This lid closes a small lithium battery pack that slides in and out of a toy quadcopter. Datum: craft centre, y toward the nose, z from the ground.

1. Tray below: 19.8 mm wide, y = -30 to 16, corner radius 1.4, walls 0.9 mm, top edge at z = 19.5. A lip on the wall's inner side is 0.38 mm thick and 0.7 mm high.
2. Four lugs inside the tray's end walls, at x = ±6.6: 3.2 mm wide, standing 1.1 mm inward, undersides at z = 18.2.
3. The cell's top is at z = 23.8 and may swell by 0.9 mm.
4. A socket 6.2 mm wide shows through the front wall, up to z = 23.1.
5. The craft's bay is 20.2 mm wide with its roof at z = 26.0.
6. Closed once, in assembly, quickly; it must stay shut in a 1 m fall.
7. 100,000 a year.

Height is tight. The bay's roof is at 26.0 and the swollen cell reaches 24.7, so the lid's top is at 25.8 and its 0.9 mm roof has its underside at 24.9. I mould it in ABS, which is stiff at that thickness and can flex at a snap.

Four hooks hang from the roof and catch under the tray's lugs, which closes the pack in one push with no screws or glue. Each hook is about 0.91 mm thick at its root and bends 0.5 mm over 6.9 mm: 1.5 x 0.91 x 0.5 / 6.9² = 1.4% strain.

The catching faces look upward, so the mould reaches them through windows in the roof. Hooks and windows widen by 3° toward the top, to let that steel draw out without scraping.

A rebate takes the tray's lip with 0.04 mm of play, and a notch in the front wall fits round the socket.

CAD program (CadQuery, mm):

```python
"""Battery cover."""

import math
import cadquery as cq

RIB_DRAFT = 1
SHUT_OFF = 3  # the lean of faces that run on where the halves of a mould shut on each other
CORNERS = [(-1, 1), (1, 1), (1, -1), (-1, -1)]  # front left, front right, rear right, rear left
LIP_THICK = 0.38
LIP_HEIGHT = 0.7
LIP_PLAY = 0.04
BARB_PLAY = 0.05
PACK_REAR, PACK_FRONT, PACK_WIDTH = -30, 16, 19.8
PACK_SEAM, PACK_TOP, PACK_WALL, PACK_EDGE_R, PACK_CORNER_R = 19.5, 25.8, 0.9, 0.8, 1.4  # 8.6 x 18 inside: the cell may swell by 12%
PACK_MIDDLE, PACK_LENGTH = (PACK_FRONT + PACK_REAR) / 2, PACK_FRONT - PACK_REAR
SNAP_X, SNAP_WIDTH, SNAP_GAP, SNAP_PAD, SNAP_BARB, SNAP_Z = 6.6, 3.2, 1.2, 0.2, 0.6, 18.2
REBATE_TOP = PACK_SEAM + LIP_HEIGHT + 2 * LIP_PLAY
POWER_WIDTH = 6.2
POWER_HEIGHT = 3.6


def lean(height, angle):
    return abs(height) * math.tan(math.radians(angle))


def corners(x, y):
    return [(a * x, b * y) for a, b in CORNERS]


def block(x0, x1, y0, y1, z0, z1, angle=RIB_DRAFT):
    """A drafted block that has these sizes at z0; its sides lean in toward z1 by the angle, or out if that is negative."""
    inset = lean(z1 - z0, angle)
    return (
        cq.Workplane("XY", origin=((x0 + x1) / 2, (y0 + y1) / 2, z0))
        .rect(x1 - x0, y1 - y0)
        .workplane(offset=z1 - z0)
        .rect(x1 - x0 - 2 * inset, y1 - y0 - 2 * inset)
        .loft(ruled=True)
    )


def across(points, width):
    """An outline of (y, z) drawn to this width, about x = 0."""
    return cq.Workplane("YZ").polyline(points).close().extrude(width / 2, both=True)


def radial(points, width):
    """An outline of (x, z) drawn to this width, about y = 0."""
    return cq.Workplane("XZ").polyline(points).close().extrude(width / 2, both=True)


def pack_plan(inset):
    return (
        cq.Sketch()
        .rect(PACK_WIDTH - 2 * inset, PACK_LENGTH - 2 * inset)
        .vertices()
        .fillet(PACK_CORNER_R - inset)
    )


def pack_prism(inset, top):
    """The plan of the case, less the inset, drawn from the seam to the top with draft."""
    return (
        cq.Workplane("XY", origin=(0, PACK_MIDDLE, PACK_SEAM))
        .placeSketch(pack_plan(inset))
        .extrude(top - PACK_SEAM, taper=RIB_DRAFT)
    )


def pack_half(inset=0.0):
    """The battery case above its seam, less the inset."""
    return pack_prism(inset, PACK_TOP - inset).faces(">Z").edges().fillet(max(PACK_EDGE_R - inset, 0.25))


def snap_places():
    """On the inside of the case's two end walls, with +y toward the wall."""
    return [
        cq.Location((x, PACK_MIDDLE + y, 0), (0, 0, 0 if y > 0 else 180))
        for x, y in corners(SNAP_X, PACK_LENGTH / 2 - PACK_WALL)
    ]


def at_snaps(body):
    return cq.Workplane("XY").newObject(
        [solid.moved(place) for place in snap_places() for solid in body.solids().vals()]
    )


def socket_notch(bottom, top, angle):
    return block(-POWER_WIDTH / 2 - 0.03, POWER_WIDTH / 2 + 0.03, PACK_FRONT - 2, PACK_FRONT + 1, bottom, top, angle)


def cover_room():
    """With the rebate for the tray's lip and the notch for the socket."""
    return (
        pack_half(PACK_WALL)
        .union(socket_notch(PACK_SEAM + POWER_HEIGHT + 0.03, PACK_SEAM, -SHUT_OFF))
        .union(pack_prism(PACK_WALL - LIP_THICK - LIP_PLAY, REBATE_TOP))
    )


def snap_taper():
    """A cover's hook from the end: the hook, the pad opposite and the window between them all widen toward the roof."""
    tip, top = SNAP_Z - 2, PACK_TOP + 0.5
    narrow = SNAP_WIDTH / 2 - 0.2
    wide = narrow + lean(top - tip, SHUT_OFF)
    return radial([(-narrow, tip), (narrow, tip), (wide, top), (-wide, top)], 2 * SNAP_WIDTH)


def cover_fittings():
    """Four hooks that hang from the roof and snap under the tray's lugs."""
    catch, face, back = SNAP_Z - BARB_PLAY, -SNAP_GAP, -SNAP_GAP - PACK_WALL
    hook = (
        block(-SNAP_WIDTH, SNAP_WIDTH, back, face + SNAP_BARB, catch - 1.5, PACK_TOP - PACK_WALL / 2, -0.5)
        .cut(across([(face + SNAP_BARB, catch), (face + SNAP_BARB, catch - 0.3), (face - 0.1, catch - 1.5), (1, catch - 1.5),
                     (1, PACK_TOP), (face, PACK_TOP), (face, catch)], 3 * SNAP_WIDTH))
        .union(block(-SNAP_WIDTH, SNAP_WIDTH, -SNAP_PAD - 0.1, 0.2, REBATE_TOP, PACK_TOP - PACK_WALL / 2, -0.5))
        .intersect(snap_taper())
    )
    return at_snaps(hook)


def cover_openings():
    """Where the mould's steel reaches the catching faces of the hooks."""
    catch, top = SNAP_Z - BARB_PLAY, PACK_TOP + 0.5
    window = across(
        [(-SNAP_GAP, catch), (-SNAP_PAD - lean(REBATE_TOP - catch, SHUT_OFF), catch), (-SNAP_PAD, REBATE_TOP),
         (lean(top - REBATE_TOP, 0.5) - SNAP_PAD, top), (-SNAP_GAP - lean(top - catch, 0.5), top)],
        2 * SNAP_WIDTH,
    ).intersect(snap_taper())
    return at_snaps(window)


result = pack_half().cut(cover_room()).union(cover_fittings()).cut(cover_openings())
```
